An air gripper's mechanism goes in through a round opening in its top, which this part then closes. Depths are from the housing's top face.

- Recess: 60 mm across, 0.9 mm deep.
- Seal bore: 58.4 mm, down to 2.5 mm, with a lead-in at its top.
- Thread: M58 × 0.75, from 2.5 to 5.3 mm.
- Pilot bore: 57.2 mm, to 6.5 mm.
- At 6.5 mm lies the thin roof over three jaws. It needs firm backing, as each jaw may push up with 2,300 N.
- The top must be flush and removable for service.
- Outside: coolant spray and chips. Inside: grease, and sealing air up to 0.5 bar.
- 800 a year.

Coolant on a bare outer face suggests stainless steel, and 303 turns well from bar. The cap is a solid disc 6.5 mm thick, so its underside lands on the roof while its top is flush. Its thin head is 0.8 mm thick in a 0.9 mm recess, so the head never takes the seating load from the roof.

If all three jaws push, 6,900 N acts on 2.8 mm of thread. Taking half that length as metal, the shear is 6,900 / (π × 57.2 × 1.4) = 27 MPa.

A 57 mm pilot below the thread starts the fine pitch square. The groove above the thread holds a 1 mm O-ring and is also the thread's relief. Two blind 4.5 mm holes take a pin spanner without opening a leak.

The model, in build123d:

```python
"""Top cap. Its origin is on the upper face."""

from math import radians, tan
from build123d import *

EDGE = 0.4
DRILL_POINT = 140
CAP_D = 59.8
SPANNER_PITCH = 42
SPANNER_D = 4.5
CAP_HEAD = 0.8
CAP_H = 6.5
SPANNER_DEPTH = 4
CAP_NECK_D, CAP_RAMP = 58.3, 0.4  # the neck keeps the seal below the bore's lead-in
CAP_GROOVE_D = 56.8
CAP_GROOVE_W = 1.3
CAP_THREAD_D = 58
CAP_PILOT_D = 57
CAP_PILOT = 1.2
CAP_THREAD_AT = CAP_HEAD + CAP_RAMP + CAP_GROOVE_W
CAP_SEAL_AT = CAP_THREAD_AT - CAP_GROOVE_W / 2
DOWN = (Align.CENTER, Align.CENTER, Align.MAX)


def point_length(d):
    return d / 2 / tan(radians(DRILL_POINT / 2))


def drilled(d, depth):
    """A blind hole with its drill point, at the current places."""
    Cylinder(d / 2, depth, align=DOWN, mode=Mode.SUBTRACT)
    with Locations((0, 0, -depth)):
        Cone(0, d / 2, point_length(d), align=DOWN, mode=Mode.SUBTRACT)


def half_section(points):
    """A turned outline of (diameter, z), ready to revolve about z."""
    with BuildSketch(Plane.XZ) as section:
        with BuildLine():
            Polyline([(d / 2, z) for d, z in points], close=True)
        make_face()
    return section.sketch


def groove(d, root_d, middle, width):
    """The corners of a groove in a turned outline that runs upward."""
    return [(d, middle - width / 2), (root_d, middle - width / 2), (root_d, middle + width / 2), (d, middle + width / 2)]


with BuildPart() as cap:
    revolve(half_section([
        (0, -CAP_H), (CAP_PILOT_D - EDGE, -CAP_H), (CAP_PILOT_D, EDGE / 2 - CAP_H), (CAP_PILOT_D, CAP_PILOT - CAP_H),
        (CAP_THREAD_D, CAP_PILOT + EDGE / 2 - CAP_H), (CAP_THREAD_D, -CAP_THREAD_AT),
        *groove(CAP_NECK_D, CAP_GROOVE_D, -CAP_SEAL_AT, CAP_GROOVE_W)[1:],
        (CAP_NECK_D, -CAP_HEAD), (CAP_D - EDGE, -CAP_HEAD), (CAP_D, EDGE / 2 - CAP_HEAD),
        (CAP_D, -EDGE / 2), (CAP_D - EDGE, 0), (0, 0)]), Axis.Z)
    with PolarLocations(SPANNER_PITCH / 2, 2):
        drilled(SPANNER_D, SPANNER_DEPTH)

result = cap.part
```
